This piece carries the electric motor at the front of a drone. Take every position from the propeller shaft's axis.

- In front: an aluminium motor mount, held by four M4 bolts at 27 mm to each side and 27 mm up and down.
- Four M4 screw heads stand 4 mm out of the mount's back, within 18.5 mm of the axis.
- Behind: two upright 3 mm beams with outer faces 72 mm apart. Each ends in a tongue from 16 mm below to 12 mm above the axis.
- Also behind: a level 3 mm shelf with its underside 40 mm below the axis. It has two tongues, each from 4 to 16 mm off centre.
- All tongues are 5.9 mm long.
- Loads: 85 N of thrust and 3 N m of torque, with vibration.
- The motor's leads pass underneath.
- Needed: 40 a year.

Thrust and torque are small: 3 N m over four bolts, 38 mm from the axis, is 20 N each. What counts is a stiff plate that can be glued squarely to the beams. Plywood 6 mm thick suits that, and is deep enough to house the tongues. The laser cuts outline and holes in one setting.

The plate is 72 mm wide, flush with the beams, and 78 mm high. The tongues sit in notches open to the plate's edges, with 0.1 mm of play for glue. The lower edge ends at the shelf's underside and leaves the way for the motor's leads free.

A 44 mm hole in the middle clears the mount's screw heads by 3.5 mm, so the mount lies flat. The four bolt holes are 4.5 mm, and nearly 7 mm of wood remains between them and the sides.

CAD program (build123d, mm):

```python
"""Firewall, in end view: x to the left, y up, z forward from its rear face. The propeller shaft's axis lies at x = 0, y = -110 (THRUST_Z)."""

from collections import namedtuple
from functools import cache
from build123d import *

LEFT, RIGHT = 1, -1
PLY = 3
PLAY = 0.1  # all round a tenon in its slot
CORNER = 3
FRAME = 4
LUG_GAP = 11
LUG_PLATE = 3
KEEL_Z = -188
KEEL_Y = LUG_GAP / 2 + LUG_PLATE
WING_BEAM_Y = 28
TRAY_Z = -110
SHELF_Z = -72
SHELF_HALF = (26, 16)
BATTERY_Z = -205
BATTERY_WALL_Y = 76
THRUST_Z = -110
FIREWALL = 6
BEAM_Y = 33
BEAM_Z = (-150, -78)
Tenons = namedtuple("Tenons", "upright at thick spans")
TENONS = {
    "keel rear": Tenons(True, KEEL_Y, FRAME, ((-230, -200),)),
    "keel front": Tenons(True, KEEL_Y, FRAME, ((-250, -206),)),
    "keel deck": Tenons(False, KEEL_Z, FRAME, ((26, 50),)),
    "wing beam": Tenons(True, WING_BEAM_Y, FRAME, ((-40, -22),)),
    "tray": Tenons(False, TRAY_Z, PLY, ((30, 54),)),
    "shelf rear": Tenons(False, SHELF_Z, PLY, ((14, SHELF_HALF[0]),)),
    "shelf front": Tenons(False, SHELF_Z, PLY, ((3, 13),)),
    "battery tray": Tenons(False, BATTERY_Z - FRAME, FRAME, ((48, 68),)),
    "battery wall": Tenons(True, BATTERY_WALL_Y, PLY, ((-140, -105),)),
    "beam rear": Tenons(True, BEAM_Y, PLY, ((-172, -150), (-92, -66))),
    "beam front": Tenons(True, BEAM_Y, PLY, ((-126, -98),)),
    "controller shelf": Tenons(False, BEAM_Z[0], PLY, ((4, 16),)),
}
MOUNT_BOLT = 27


def figure(points, r=0):
    """A flat polygon that faces up, with corners of radius r."""
    turn = sum(a[0] * b[1] - b[0] * a[1] for a, b in zip(points, (*points[1:], points[0])))
    face = Face(Wire.make_polygon([(*p, 0) for p in (points if turn > 0 else points[::-1])]))
    return face.fillet_2d(r, face.vertices()) if r else face


def window(x0, x1, y0, y1, r=CORNER, grow=0):
    return figure([(x0 - grow, y0 - grow), (x1 + grow, y0 - grow), (x1 + grow, y1 + grow), (x0 - grow, y1 + grow)], r and r + grow)


def disc(x, y, d):
    return Face(Wire.make_circle(d / 2, Plane(origin=(x, y, 0))))


def holes(d, *points):
    """Round holes in the open sketch."""
    add([disc(x, y, d) for x, y in points], mode=Mode.SUBTRACT)


def slots(*names):
    """For these tenons, on both sides of the open frame's middle."""
    for upright_plate, at, thick, spans in (TENONS[name] for name in names):
        for (y0, y1), z in (((at, at + thick), span) if upright_plate else (span, (at, at + thick)) for span in spans):
            add([window(*sorted((side * y0, side * y1)), *z, 0, PLAY) for side in (LEFT, RIGHT)], mode=Mode.SUBTRACT)


MOUNT_BOLTS = [(a * MOUNT_BOLT, b * MOUNT_BOLT) for a in (-1, 1) for b in (-1, 1)]


@cache
def make_firewall():
    half = BEAM_Y + PLY
    with BuildPart() as wall:
        with BuildSketch():
            add(window(-half, half, BEAM_Z[0], THRUST_Z + MOUNT_BOLT + 11))
            slots("beam front", "controller shelf")
            holes(44, (0, THRUST_Z))
            holes(4.5, *[(y, THRUST_Z + z) for y, z in MOUNT_BOLTS])
        extrude(amount=FIREWALL)
    return wall.part


result = make_firewall()
```
